Inside a right-angle gearbox, this gear drives a 13-tooth pinion 1.46 times as fast as itself, with axes at 90°.

- Mate: straight teeth, module 8.5, 22.5° pressure angle, 32 mm face, profile shifted by +0.2 module.
- Torque 1,190 N·m in either direction, at 540 rpm, splashed with gear oil.
- Measured from the crossing of the axes, a spacer stops it at 38 mm and a shim backs it at 82 mm.
- Shaft: 34 splines, module 1.5, 25°, 54 mm outside, from 58 to 81 mm; a ground land of 55.03 mm from 25 to 44 mm.
- It must pass a 168 mm opening.
- Backlash of the pair: 0.3 mm.
- 4,000 are needed a year.

13 × 1.46 gives 19 teeth. The tooth force is 1,190 / 0.0675 m = 17.6 kN, and the contact stress about 1,210 MPa. That calls for case-hardened 16MnCr5. At this volume the gear is forged with its teeth; the flanks are then milled and the pilot ground after carburising.

The teeth are shifted by -0.2 module to match the pinion. Trimmed tips bring the outside to 164 mm, which leaves 1.9 mm on each side in the opening. The flanks are slightly crowned, so that contact stays off the tooth ends when shafts bend, and the tips are relieved.

The 68 mm hub reaches forward to the spacer as a nose inside a forged dish. Its first 10 mm are a ground 55 mm bore, pressed onto the shaft's land by 0.03 mm, so the broached spline only carries torque. A 25 mm web backs the teeth.

CAD program (CadQuery, mm):

```python
"""Bevel gear."""

import cadquery as cq
from math import acos, asin, atan, atan2, cos, hypot, pi, radians, sin, tan

SLIP = 0.4
GEAR_TEETH, PINION_TEETH, MODULE, FACE_W, HUB_D = 19, 13, 8.5, 32, 68
PRESSURE_ANGLE, TIP_RELIEF = radians(22.5), 0.03
BACKLASH, CROWNING = 0.3, 0.03  # each gear takes half
SHIFT, FLANK_DEPTH, ROOT_DROP = 0.2, 0.78, 0.25  # in modules; the drop keeps the round root clear of the mate's tips
TRIM = 2.5  # flats at both ends of the tips
GEAR_BLANK = 47, 72, 82  # dish, web and back face
PILOT_DEPTH = 10
GEAR_MESH = (GEAR_TEETH, PINION_TEETH, -SHIFT)
CONE_DISTANCE = MODULE * hypot(GEAR_TEETH, PINION_TEETH) / 2
TOE = 1 - FACE_W / CONE_DISTANCE
GEAR_SPLINE = (34, 1.5, 25, 47.25, 54, 2.3)  # teeth, module, angle, root_d, tip_d, thickness
FLANK_PLAY = 0.12
ROOT_PLAY = 1.25
GEAR_FRONT_Z = 38
GEAR_PILOT_D = 55


def turned(*corners):
    """Revolved solid, from corners (radius, height) or (radius, height, fillet)."""
    body = (
        cq.Workplane("XZ")
        .polyline([corner[:2] for corner in corners])
        .close()
        .revolve(360, (0, 0), (0, 1))
    )
    for r, z, radius in (corner for corner in corners if len(corner) == 3):
        body = (
            body.edges("%CIRCLE")
            .filter(lambda e: abs(e.radius() - r) < 0.001 and abs(e.Center().z - z) < 0.001)
            .fillet(radius)
        )
    return body


def spline_flank(teeth, module, angle, inner_d, outer_d, thickness):
    """Radius and half the angle of a shaft's tooth, at its foot, its pitch circle and its tip."""
    pitch_d, angle = teeth * module, radians(angle)
    slopes = [(d / 2, acos(pitch_d * cos(angle) / d)) for d in (inner_d, pitch_d, outer_d)]
    return [(r, thickness / pitch_d + tan(angle) - angle - tan(a) + a) for r, a in slopes]


def spline_space(flank):
    """The space between a flank and its mirror image."""
    left, right = ([(r * cos(half), side * r * sin(half)) for r, half in flank] for side in (1, -1))
    return (
        cq.Workplane()
        .moveTo(*left[0])
        .threePointArc(left[1], left[2])
        .threePointArc((flank[2][0], 0), right[2])
        .threePointArc(right[1], right[0])
        .threePointArc((flank[0][0], 0), left[0])
        .close()
        .extrude(CONE_DISTANCE)
        .val()
    )


def hub_spline(teeth, module, angle, root_d, tip_d, thickness):
    """The broached bore that fits a shaft's spline."""
    space = spline_space(spline_flank(teeth, module, angle, root_d, tip_d + SLIP, thickness + FLANK_PLAY))
    spaces = cq.Workplane().polarArray(0, 0, 360, teeth).eachpoint(lambda loc: space.moved(loc))
    return cq.Workplane().circle((root_d + ROOT_PLAY) / 2).extrude(CONE_DISTANCE).union(spaces)


def back_cone(teeth, mate):
    """The plane that touches a gear's back cone at the pitch point; its x points to the tooth's tip."""
    return cq.Plane((MODULE * teeth / 2, 0, MODULE * mate / 2), xDir=(mate, 0, -teeth), normal=(teeth, 0, mate))


def tooth_gap(teeth, mate, shift, relief=0):
    """The gap between two teeth at the heel: spherical involutes, each set back by the relief, and a round root."""
    plane, pitch = back_cone(teeth, mate), atan2(teeth, mate)
    base = asin(sin(pitch) * cos(PRESSURE_ANGLE))
    foot, tip = (pitch + atan((height + shift) * MODULE / CONE_DISTANCE) for height in (-FLANK_DEPTH, 1.1))
    width = MODULE * (pi / 2 - 2 * shift * tan(PRESSURE_ANGLE)) + BACKLASH / 2 + 2 * relief

    def involute(cone):
        return acos(cos(cone) / cos(base)) / sin(base) - acos(tan(base) / tan(cone))

    flank = []
    for rise in ((k / 6) ** 2 for k in range(7)):
        cone = foot + (tip - foot) * rise
        half = (width + 2 * TIP_RELIEF * rise ** 5) / (MODULE * teeth) + involute(cone) - involute(pitch)
        ray = cq.Vector(sin(cone) * cos(half), sin(cone) * sin(half), cos(cone))
        flank.append(plane.toLocalCoords(ray * (CONE_DISTANCE / ray.dot(plane.zDir))))

    side = cq.Edge.makeSpline(flank)
    slope = side.tangentAt(0)
    root = flank[0] - slope * (ROOT_DROP * MODULE)
    half_gap = [
        cq.Edge.makeLine(root, flank[0]),
        side,
        cq.Edge.makeLine(flank[-1], cq.Vector(2 * MODULE, 0, 0)),
    ]
    other_half = [edge.mirror("XZ") for edge in reversed(half_gap)]
    bottom = cq.Edge.makeTangentArc(root, slope * -1, cq.Vector(root.x, -root.y, root.z))
    return cq.Wire.assembleEdges([*half_gap, *other_half, bottom]).moved(plane.location)


def gear_blank(teeth, mate, shift, dish, web, back):
    """Corners of a blank: dish, the flat at the toe, the flat at the heel, web and hub."""
    heel = back_cone(teeth, mate).toWorldCoords(((1 + shift) * MODULE, 0))
    toe, slope = heel * TOE, mate / teeth
    low, r = toe.z + TRIM, heel.x - TRIM
    return [(toe.x - (dish - toe.z) * slope, dish), (toe.x - TRIM * slope, low), (low * heel.x / heel.z, low),
            (r, r * heel.z / heel.x), (r, heel.z + TRIM / slope), (heel.x - (web - heel.z) * slope, web),
            (HUB_D / 2, web, 1), (HUB_D / 2, back)]


def pilot_bore(d, face, way):
    """Corners of a hub's pilot, from its face inward to the chamfered ends of its spline."""
    return [(d / 2 + 0.5, face), (d / 2, face + way * 0.5), (d / 2, face + way * PILOT_DEPTH),
            (d / 2 - 4, face + way * (PILOT_DEPTH + 4))]


def bevel_gear(mesh, corners, spline):
    """The apex of the pitch cone is the origin."""
    ends = CROWNING / 2
    gap = cq.Solid.makeLoft([tooth_gap(*mesh, relief / factor).scale(factor)
                             for factor, relief in ((TOE - 0.02, ends), ((TOE + 1) / 2, 0), (1.02, ends))])
    gaps = cq.Workplane().polarArray(0, -90, 360, mesh[0]).eachpoint(lambda loc: gap.moved(loc))
    return (
        turned((0, corners[0][1]), *corners, (0, corners[-1][1]))
        .cut(gaps)
        .cut(hub_spline(*spline))
    )


def gear_dish():  # corners of the forged dish round the gear's nose
    r, floor = gear_blank(*GEAR_MESH, *GEAR_BLANK)[0]
    return [(HUB_D / 2, GEAR_FRONT_Z), (HUB_D / 2 + 2, floor, 4), (r, floor, 4)]


pilot = pilot_bore(GEAR_PILOT_D, GEAR_FRONT_Z, 1)

result = bevel_gear(GEAR_MESH, [*reversed(pilot), *gear_dish(), *gear_blank(*GEAR_MESH, *GEAR_BLANK)[1:]], GEAR_SPLINE)
```
